A coiled cable and a coiled oil hose hang beside the left mast of a plastering machine, where buckets and elbows knock them. Design a guard that shields them from the front.

Datum is the mast's outer front edge: x outward from its side, y back, z above the floor. The cable is 24 thick and centred 21 to 23 out; it swings free below z 650 and passes behind the guard above that. The hose coil is 35 thick, centred at x 23, y 21, and stretches upward as the mast extends. Cover them up to about z 2,250.

The mast's side has M5 threads at y 16, z 760, 1,200, 1,640 and 2,150. A grommet's rim begins at y 28, z 1,000. There is 5.5 mm between the mast's side and the hose coil. Expect wet mortar and scraping. 300 a year.

Only knocks load this part, so an angle folded from 1.9 mm sheet is enough. Aluminium 5052-H32 folds at a radius equal to its thickness, does not rust and sits well against an aluminium mast. Mortar etches it, so it has to be rinsed.

The front leg reaches 37 mm out, level with the mast's front face. That hides the cable completely and all but the outer 3.5 mm of the hose coil. The other leg lies on the mast's side. It goes back 25.8 mm, which takes the screws at 16 and stops 2 mm before the grommet. At 1.9 mm thick it leaves the hose 3.6 mm, but only about 1.1 mm over the screws, even with domed M5 button heads, which are 2.75 mm high and sit 5 mm forward of the coil's centre. Cap heads, 5 mm high, would rub the hose and must not be used.

The guard runs from 680 to 2,250 mm. Its lower outer corner is cut off at a slant, because the cable swings past there and would catch on a square one. Four 5.5 mm holes take the M5 screws. Two slots, each 110 mm long, are cut along the fold at heights of 1,540 and 2,032 mm.

The part in CadQuery (millimetres):

```python
"""Left cable guard. The origin is the brief's datum, but outward from the mast is -X here."""

import cadquery as cq

T19 = 1.9
CLEAR = {3: 3.4, 4: 4.5, 5: 5.5, 6: 6.6, 8: 9, 10: 11}
GUARD_FOOT, GUARD_TOP, GUARD_WIDE = 680, 2250, 37
GUARD_SCREWS = [(16, z) for z in (760, 1200, 1640, 2150)]
GUARD_SLOTS, GUARD_SLOT = (1540, 2032), 110


def make_left_cable_guard():
    root = 2 * T19
    edge = root + 22

    # The bent section, over the full height
    guard = (
        cq.Workplane("XY", origin=(0, 0, GUARD_FOOT))
        .moveTo(-GUARD_WIDE, 0)
        .lineTo(-root, 0)
        .tangentArcPoint((0, root), relative=False)
        .lineTo(0, edge)
        .lineTo(-T19, edge)
        .lineTo(-T19, root)
        .tangentArcPoint((-root, T19), relative=False)
        .lineTo(-GUARD_WIDE, T19)
        .close()
        .extrude(GUARD_TOP - GUARD_FOOT)
    )

    # The sloping foot, and the rounded outer corners of the face
    foot = (
        cq.Workplane("XZ")
        .polyline([(-root - 8, GUARD_FOOT), (-GUARD_WIDE, GUARD_FOOT), (-GUARD_WIDE, GUARD_FOOT + 24)])
        .close()
        .extrude(-T19)
    )
    guard = guard.cut(foot).edges("|Y").edges("<X").fillet(3)

    # Slots through the bend
    slots = cq.Workplane("XY").pushPoints([(-3, 3, z) for z in GUARD_SLOTS]).box(6, 6, GUARD_SLOT)

    # Screw holes in the flange
    screws = cq.Workplane("YZ").pushPoints(GUARD_SCREWS).circle(CLEAR[5] / 2).extrude(-T19)

    return guard.cut(slots).cut(screws)


result = make_left_cable_guard()
```
